Each chain strand of a pallet conveyor is tensioned by pushing its end idler outward with an M12 screw, and this piece passes the screw's thrust to the two side plates that hold the idler. The plates' inner faces are 60 mm apart, with the screw midway between them and parallel to the chain; measured from the screw's axis, the rail's underside is 17 mm above and the returning chain 24 mm above. Should the plates' own clamping screws slip, the thrust can reach 6.5 kN; 270 pieces a year are needed for an indoor, dusty hall.

A short beam between the plates does the job: 60 long to fill the gap, 30 high, with an M12 thread through its middle. Half its height is 15, so it passes 2 mm under the rail.

Thickness is what matters. The side plates are only 8 mm thick and can't hold the beam's ends rigid, so it is reckoned as if hinged there: 6,500 × 60 / 4 = 97.5 N m. Beside the thread only 18 mm of height remain, and at 12 mm thick that gives 226 MPa at most, just under the 235 MPa yield of S235. An 8 mm beam could reach 508 MPa. Twelve millimetres also give the screw a thread as long as its diameter.

The blank is laser cut, then drilled and tapped in a jig so that the screw runs square to it. It is welded between the plates, and the set is zinc plated afterwards. The welds run down the beam's front and back at each end; its top edge stays free of weld, as a bead there would fill the 2 mm gap and strike the rail.

The model, in build123d:

```python
"""Jack bridge."""

from build123d import *

X = Vector(1, 0, 0)
Y = Vector(0, 1, 0)
O = Vector(0, 0, 0)
CUT = Mode.SUBTRACT


def pair(half):
    return (-half, half)


RAIL_W = 60
JACK_T = 12


def facing(point, way):
    """The plane through a point that looks along a way."""
    return Plane(point, x_dir=Y if abs(Vector(way).X) > 0.9 else X if abs(Vector(way).X) < 1e-6 else Y, z_dir=way)


def side_view(y):
    """The plane at y in which a sketch is drawn as (x, z); it extrudes toward -y."""
    return Plane.XZ.offset(-y)


def boss(points, way, d, length, mode=Mode.ADD):
    with Locations(*[facing(point, way).location for point in points]):
        Cylinder(d / 2, length, align=(Align.CENTER, Align.CENTER, Align.MIN), mode=mode)


def drill(points, way, d, depth):
    boss(points, way, d, depth, CUT)


def outline(plane, corners, radius=0):
    with BuildSketch(plane) as sketch:
        area = sum(a[0] * b[1] - a[1] * b[0] for a, b in zip(corners, [*corners[1:], corners[0]]))
        Polygon(*(corners if area > 0 else corners[::-1]), align=None)
        if radius:
            fillet(sketch.vertices(), radius)
    return sketch.sketch


def panel(plane, u0, u1, v0, v1, radius=0):
    return outline(plane, [(u0, v0), (u1, v0), (u1, v1), (u0, v1)], radius)


with BuildPart() as bridge:
    extrude(panel(side_view(JACK_T), *pair(RAIL_W / 2), -15, 15), JACK_T)
    drill([O], Y, 12, JACK_T)

result = bridge.part
```
